A vacuum bottle needs a fixed conductor through its upper end, carrying 820 A continuously and 7 kA briefly. Take the outer face of the bottle's end wall as datum. The wall is copper, 1.5 mm thick, with a 26.2 mm hole, and the joint there must be vacuum-tight after a furnace cycle. Inside, a contact disc 32 mm across has its back 22 mm from the datum, with a centring pocket 10 mm wide and 1 mm deep. Outside, a clamp with a 20 mm bore grips the conductor somewhere between 7 and 20 mm from the datum and must slide along it for setting. Yearly need: 12,000.

Oxygen-free copper is the choice for a conductor that is brazed and then faces vacuum: it gives off little gas and does not turn brittle in the furnace. Heading the shank and collar cold saves turning a 36 mm bar down to 20 mm; a lathe then finishes both ends.

The collar, 36 × 2 mm, lies on the outside of the end wall. Round the 26.2 mm hole it leaves a braze land 4.9 mm wide, over three times the wall's thickness, and air pressure pushes it on. The 26 mm head fills the hole and reaches 22 mm in to the contact, where a 9.8 mm pip centres the disc.

The outer shank is plain, 19.97 mm across, so the clamp slides on. At 20 mm beyond the collar it covers the whole clamping range. Its section of about 314 mm² runs at 2.6 A/mm².

The part in build123d (millimetres):

```python
"""Fixed stem. The collar's brazed face is z = 0."""

from build123d import *

BRAZE_GAP = 0.2  # on the diameter
STEM_D = 20
EDGE = 0.3  # lead-in chamfers
CLAMP_PLAY = 0.03  # off the fixed stem; the screw takes it up
FIXED_OUT, COLLAR_D, COLLAR_H = 20, 36, 2
HEAD_D = 26
FIXED_HEAD_L = 22
PIP_D, PIP_H = 10, 1  # centres the contact
UP = (Align.CENTER, Align.CENTER, Align.MIN)
DOWN = (Align.CENTER, Align.CENTER, Align.MAX)

with BuildPart() as stem:
    Cylinder((STEM_D - CLAMP_PLAY) / 2, COLLAR_H + FIXED_OUT, align=UP)
    Cylinder(COLLAR_D / 2, COLLAR_H, align=UP)
    Cylinder(HEAD_D / 2, FIXED_HEAD_L, align=DOWN)
    Cylinder((PIP_D - BRAZE_GAP) / 2, FIXED_HEAD_L + PIP_H, align=DOWN)
    ends = stem.edges().sort_by(Axis.Z)
    chamfer([ends[0], ends[-1]], EDGE)

result = stem.part
```
